In a self-reversing hydraulic motor, this rod carries the piston's end-of-stroke push to the valve spool. Heights are from the top of its stop washer, with the valve at rest in its upper place.
- Stop washer below: 5 mm thick, 8.2 mm hole, held by a self-locking 5/16-18 nut 8.5 mm high, tightened to 13 N m.
- Bronze bush: 12.72 mm bore, from 121.5 to 137.4 mm. The rod moves 5.5 mm up and 12.5 mm down, and must never leave it.
- From 151.5 to 242.5 mm: two spring guides (8.1 mm bores) with springs, each side of the spool's web, which has an 11 mm hole. They go on from above, under a self-locking 1/4-20 nut 9.8 mm high, tightened to 5 N m on the bench.
- Load: 200 N each way, every second, in oil.
- 600 a year.

The stack goes on from above, so the rod steps down towards its top: 12.65 mm in the bush, 7.9 mm through the guides and springs, then the 1/4-20 thread. The first step carries the lower guide. The second is a stop for the nut, so the stack is always 91 mm long however hard the nut is tightened.

The thick part is 151.5 mm long. With the rod 12.5 mm down, it still stands 1.6 mm above the bush. Its play in the bush is 0.07 mm. The 7.9 mm stem leaves oil a 1.55 mm ring in the web's hole.

I use 42CrMo4, turned, with both diameters ground. Tightening matters more than the 200 N: the top nut pulls 5 / (0.2 × 0.00635) = 3.9 kN, 237 MPa in its 4.6 mm relief. The stop nut pulls harder: 13 / (0.2 × 0.00794) = 8.2 kN, 290 MPa in its 6 mm relief, which is the rod's highest. Two flats, 11.1 mm across, start 20 mm above the washer. They hold the rod while the nuts are tightened, and never reach the bush.

The model, in FreeCAD:

```python
"""Trip rod."""

import FreeCAD as App
import Part
from FreeCAD import Vector

INCH = 25.4
UNC_1_4 = dict(d=6.35, pitch=INCH / 20, drill=5.1)
UNC_5_16 = dict(d=7.938, pitch=INCH / 18, drill=6.6)
BASE_H = 193
LOWER_H = 89
GAP = 154
SOCKET_H = 7
UPPER_Z = BASE_H + LOWER_H + GAP
FLOOR_Z = BASE_H + LOWER_H - SOCKET_H
GUIDE_H = 5
GUIDE_RING_H = 9
TRIP_SPRING = dict(wire=2.3, d=16, coils=10.5, free=49, fitted=41.5)  # shot-peened; the pair gives 21 N for each mm that the trip rod leads the spool
THROW, TRIP_LAG, OVERRUN = 7, 7, 5.5  # the piston has room to push the spool on by OVERRUN, which is past its centre
TRIP_FALL = TRIP_LAG + OVERRUN
SPOOL_L = 83
WEB_H = 3
SPOOL_Z = SOCKET_H + GUIDE_H + GUIDE_RING_H + THROW
HEAD_H = 37
RETAINER_H = 16
TRIP_D, STEM_D, TRIP_FLATS, TRIP_FLAT_Z, TRIP_FLAT_H, TRIP_EDGE = 12.65, 7.9, 11.1, 20, 12.7, 0.5
TRIP_TAIL = 16
TRIP_TIP = 13
SLEEVE_H = 2.5
STEM_L = WEB_H + 2 * (TRIP_SPRING["fitted"] + SLEEVE_H)
STEM_Z = UPPER_Z + SPOOL_Z + (SPOOL_L - STEM_L) / 2
TRIP_Z = FLOOR_Z + HEAD_H - RETAINER_H + TRIP_FALL
TRIP_L = STEM_Z - TRIP_Z


def turned(*points):
    """Revolves a half section, given as (diameter, z), about the z axis."""
    section = [Vector(d / 2, 0, z) for d, z in points]
    face = Part.Face(Part.makePolygon(section + section[:1]))
    return face.revolve(Vector(0, 0, 0), Vector(0, 0, 1), 360)


def relief(thread):
    """Diameter and width of the groove that ends an outside thread."""
    return round(thread["d"] - 1.4 * thread["pitch"], 1), round(2 * thread["pitch"], 1)


def lead_in(thread):
    return round(0.7 * thread["pitch"], 1)


def threaded_end(thread, shoulder, tip):
    """An outside thread from a shoulder to its tip, with relief and chamfer."""
    (d, width), way, edge = relief(thread), 1 if tip > shoulder else -1, lead_in(thread)
    return turned((0, shoulder), (d, shoulder), (d, shoulder + way * width), (thread["d"], shoulder + way * width),
                  (thread["d"], tip - way * edge), (thread["d"] - 2 * edge, tip), (0, tip))


def flats(across, z0, height):
    """Cutters for two spanner flats that face along y."""
    return [
        Part.makeBox(3 * across, 20, height, Vector(-1.5 * across, y, z0))
        for y in (-across / 2 - 20, across / 2)
    ]


body = turned((0, 0), (TRIP_D - 2 * TRIP_EDGE, 0), (TRIP_D, TRIP_EDGE), (TRIP_D, TRIP_L), (0, TRIP_L))
trip = body.multiFuse([
    Part.makeCylinder(STEM_D / 2, STEM_L, Vector(0, 0, TRIP_L)),
    threaded_end(UNC_1_4, TRIP_L + STEM_L, TRIP_L + STEM_L + TRIP_TIP),
    threaded_end(UNC_5_16, 0, -TRIP_TAIL),
])
for cutter in flats(TRIP_FLATS, TRIP_FLAT_Z, TRIP_FLAT_H):
    trip = trip.cut(cutter)

result = trip.removeSplitter()
Part.show(result)
```
